A front cover keeps fingers and glue away from the belt and rails of a vertical slide while the slide's two arms pass on either side of it. With heights counted forward from the rail seat, it is fixed to two end plates, each 8 mm thick, with tongues 68.6 wide that end at 31 and M3 threads 14 either side of the centreline in the middle of their thickness; the plates stand on a body 282 long. Inside, the slide's highest screw heads run at 25, the arms pass between 13 and 24 over the body's side walls, which end at 12, the arms' inner faces are 39.5 either side, and a tool plate travels across the whole front at 38; the cover may be leaned on with 50 N, and 400 are made yearly.

There are only 13 mm between the screw heads inside and the tool plate outside, and the cover has to use them well. I make it a shallow channel, 75 mm wide with 3 mm walls, extruded in 6063-T6 and cut to 298 mm so that it ends flush with both end plates.

Its front lies at 34. Pan heads of M3 screws add 2.4 mm, which leaves 1.6 mm to the tool plate. The side legs come back to 26, 1 mm clear of the slide's screw heads, and stand 2 mm inside the arms.

The legs matter for stiffness, but they do not close the flanks. Leaned on with 50 N at mid-length, the channel bends about 0.55 mm, within that 1 mm gap. A flat strip of the same thickness would bend about 2 mm.

Between the body's walls at 12 and the legs at 26 a slot of 14 mm stays open for the arms, and a finger can reach the belt through it. No fixed edge can close it, so I ask the slide's designer for bellows with stiffened folds in both slots, from each arm to each end plate. Their folds lie between 38 and 51 either side and are 22 mm high, from 8 to 30, with a notch for the body's wall, whose outside is at 46. So they overlap the outsides of legs and walls by 4 mm each, and both edges are backed when a finger pushes. They fold by the slide's full 104 mm between its bumpers, down to 51 mm below the arms and 63 mm above them, where the slide's sensor flag and its screw heads take 3.2 of the 67 mm. The cover alone does not keep fingers and glue out at the flanks, and the slide must not run without the bellows.

Four drilled holes are the only machining after sawing.

CAD program (CadQuery, mm):

```python
"""Z cover."""

import cadquery as cq

Z_BODY_L = 282
END_PLATE_T, END_PLATE_FRONT = 8, 26
Z_COVER_W, Z_COVER_TOP, Z_COVER_T, Z_COVER_SCREWS = 75, 34, 3, 28
CLEARANCE = {3: 3.4, 4: 4.5, 5: 5.5, 6: 6.6}

length = Z_BODY_L + 2 * END_PLATE_T
height = Z_COVER_TOP - END_PLATE_FRONT
base = cq.Workplane("XY", origin=(Z_BODY_L / 2, 0, END_PLATE_FRONT))

channel = base.box(
    length, Z_COVER_W - 2 * Z_COVER_T, height - Z_COVER_T, centered=(True, True, False)
)

cover = (
    base.box(length, Z_COVER_W, height, centered=(True, True, False))
    .edges("|X and >Z")
    .fillet(2)
    .cut(channel)
    .faces(">Z")
    .workplane(origin=(Z_BODY_L / 2, 0, Z_COVER_TOP))
    .rarray(Z_BODY_L + END_PLATE_T, Z_COVER_SCREWS, 2, 2)
    .hole(CLEARANCE[3])
)

result = cover
```
